Wanted: the upright pin about which a cart's front wheel steers. Heights are from the centreline of the wheel's stub axle.

The stub has a 25 mm head with a 14 mm cross hole for the pin. Below it a 4 mm steering arm with a 12 mm hole lies from -18 to -14 mm. A lock stop is joined to the pin between 13 and 26.5 mm, its edge 10 mm from the axis. All three must end up as one piece with the pin.

Above, the pin turns in two bushes of 16 mm bore. The lower flange's face is at 27 mm and carries the cart; the upper one's is at 65 mm, and may stray by a few tenths. When the wheel hangs free the pin must not drop out, yet nothing may clamp the bushes.

A kerb puts 230 N on the wheel, 93 mm out. A hard bump twists the pin with 60 N m between stub and stop. Two a year, for wet ground.

Everything below the bushes is welded on, so the pin is S355, which welds well and is strong enough. It is turned from both ends and plated with the finished knuckle.

Steps set each neighbour's height. An 11.9 mm tip takes the arm and stands 2 mm proud for the weld. A 13.9 mm foot passes through the stub, and a 20 mm shoulder sits on the stub's head, meets the stop's edge and carries the lower flange at 27 mm.

The 15.95 mm journal ends at 66 mm, 1 mm above the upper flange. A bolt and large washer on its end keep the pin in. They tighten against the pin itself, so the bushes stay free. The M10 thread is 21 mm deep.

The kerb bends the pin with 230 x 93 = 21 N m: 81 MPa in the foot, 54 in the journal. The bump twists the 20 mm shoulder to 38 MPa, and the foot to 114 if the weld below the stub takes it all.

CAD program (FreeCAD, mm):

```python
"""Kingpin. Its origin lies on the stub axle's line."""

import FreeCAD as App
import Part
from FreeCAD import Vector

LEAD_IN = 0.5
TYRE_R = 130
AXLE_Z = TYRE_R
BEAM_H = 20
BEAM_Z = 176
BEAM_TOP, BEAM_FOOT = BEAM_Z + BEAM_H / 2, BEAM_Z - BEAM_H / 2
LUG_T = 6
BUSH_BORE = 16
BUSH_T = 3
STUB_HEAD_D = 25
KINGPIN_D = 20
KINGPIN_FOOT_D = 14
KINGPIN_TIP_D = 12
KINGPIN_Z0 = 110
WELD_PLAY = 0.1
RUN_PLAY = 0.05
KINGPIN_FLOAT = 1  # more than the welded beam strays, so that the bolt on top can't clamp the bushes
THRUST_Z, KINGPIN_TOP = BEAM_FOOT - LUG_T - BUSH_T, BEAM_TOP + LUG_T + BUSH_T + KINGPIN_FLOAT
KINGPIN_THREAD, KINGPIN_DRILLED = 21, 26
ARM_T = 4
ARM_Z = 112


def turned(*corners):
    """Half section, as (radius, z), of a piece that is turned about z."""
    points = [Vector(r, 0, z) for r, z in corners]
    return Part.Face(Part.makePolygon(points + points[:1]))


tip, foot, journal, c = (KINGPIN_TIP_D - WELD_PLAY) / 2, (KINGPIN_FOOT_D - WELD_PLAY) / 2, (BUSH_BORE - RUN_PLAY) / 2, LEAD_IN
z0, arm, thrust, top = (z - AXLE_Z for z in (KINGPIN_Z0, ARM_Z + ARM_T, THRUST_Z, KINGPIN_TOP))
tapped, drilled = top - KINGPIN_THREAD, top - KINGPIN_DRILLED

pin = turned((0, z0), (tip - c, z0), (tip, z0 + c), (tip, arm), (foot, arm), (foot, STUB_HEAD_D / 2), (KINGPIN_D / 2, STUB_HEAD_D / 2),
             (KINGPIN_D / 2, thrust), (journal, thrust), (journal, top - c), (journal - c, top), (0, top)).revolve(Vector(0, 0, 0), Vector(0, 0, 1), 360)
hole = turned((0, top), (5, top), (5, tapped), (4.25, tapped), (4.25, drilled), (0, drilled - 2.55)).revolve(Vector(0, 0, 0), Vector(0, 0, 1), 360)  # M10

result = pin.cut(hole)
Part.show(result)
```
